- Iron core of a 0.75 kW, three-phase, two-pole motor inside a conveyor drum. It guides the field and holds the winding.
- Datum: motor axis and one core face.
- Rotor inside: 69.4 mm diameter, 124 mm long, same faces. Its bars are skewed by 15°, meant to equal one slot of this core.
- Casing outside: bore 122 mm. The core must hold in it by friction.
- Four M5 rods run the full length on a 114 mm circle, at 0°, 90°, 180° and 270°.
- Coils are inserted from the bore, through the slot mouths.
- Torque 2.85 Nm, 50 Hz, in warm oil.
- 3,000 a year.

Alternating flux calls for thin sheet: 0.5 mm M400-50A, 248 sheets to the 124 mm stack. At 3,000 cores that is some 744,000 sheets a year, which pays for a stamping tool that interlocks them.

A skew of 15° sets 24 slots, which give four per pole and phase. They are 6.5 mm wide with round bottoms and open to the bore through 2.4 mm mouths. The narrowest tooth is about 2.9 mm, and the lips at the mouth are 1 mm thick, two sheets, so they punch cleanly.

In a two-pole motor half of each pole's flux returns behind the slots, so 15.8 mm of iron stands there, and 9 mm at the rods. The rods pass through notches open to the rim, 5.5 mm wide, placed behind teeth, where they cost the flux least.

The 70 mm bore leaves a 0.3 mm air gap. The outside is ground to 122.1 mm and the casing shrunk on.

CAD program (FreeCAD, mm):

```python
"""Stator core."""

import FreeCAD as App
import Part
from FreeCAD import Vector

M5_CLEAR = 5.5
RIM_FIT = 0.1
STATOR_BORE, STATOR_D, STATOR_WIDTH = 70, 122, 124
SLOTS, SLOT_MOUTH, SLOT_FROM, SLOT_W, SLOT_ROUND_AT = 24, 2.4, 36, 6.5, 42
SLOT_TURN = 180 / SLOTS  # the tie rods pass behind teeth
RODS = 4
ROD_R = 57

ORIGIN = Vector(0, 0, 0)
Z = Vector(0, 0, 1)


def slot_shape(inset, start):
    """A stator slot on +x, narrowed by inset, from the radius start to its round bottom."""
    r = SLOT_W / 2 - inset
    a, b = Vector(start, -r, 0), Vector(SLOT_ROUND_AT, -r, 0)
    c, d = Vector(SLOT_ROUND_AT, r, 0), Vector(start, r, 0)
    return Part.Face(Part.Wire([
        Part.LineSegment(a, b).toShape(),
        Part.Arc(b, Vector(SLOT_ROUND_AT + r, 0, 0), c).toShape(),
        Part.LineSegment(c, d).toShape(),
        Part.LineSegment(d, a).toShape(),
    ]))


def rod_shape():
    """A tie rod notch on +x, from its round bottom out through the rim."""
    r = M5_CLEAR / 2
    end = STATOR_D - ROD_R
    a, b = Vector(ROD_R, r, 0), Vector(ROD_R, -r, 0)
    c, d = Vector(end, -r, 0), Vector(end, r, 0)
    return Part.Face(Part.Wire([
        Part.Arc(a, Vector(ROD_R - r, 0, 0), b).toShape(),
        Part.LineSegment(b, c).toShape(),
        Part.LineSegment(c, d).toShape(),
        Part.LineSegment(d, a).toShape(),
    ]))


stock = 0

core = Part.makeCylinder((STATOR_D + RIM_FIT + stock) / 2, STATOR_WIDTH)
# turned so that the seam of the bore falls in a slot mouth
bore = Part.makeCylinder(STATOR_BORE / 2, STATOR_WIDTH).rotated(ORIGIN, Z, SLOT_TURN)
core = core.cut(bore)

# the mouth starts well inside the bore
mouth_from = STATOR_BORE / 4
mouth = Part.makeBox(SLOT_ROUND_AT - mouth_from, SLOT_MOUTH, STATOR_WIDTH,
                     Vector(mouth_from, -SLOT_MOUTH / 2, 0))
slot = slot_shape(0, SLOT_FROM).extrude(Vector(0, 0, STATOR_WIDTH))
slot = slot.fuse(mouth).removeSplitter()
rod = rod_shape().extrude(Vector(0, 0, STATOR_WIDTH))

slots = [slot.rotated(ORIGIN, Z, SLOT_TURN + i * 360 / SLOTS) for i in range(SLOTS)]
rods = [rod.rotated(ORIGIN, Z, i * 360 / RODS) for i in range(RODS)]
core = core.cut(slots + rods).removeSplitter()

result = core
Part.show(result)
```
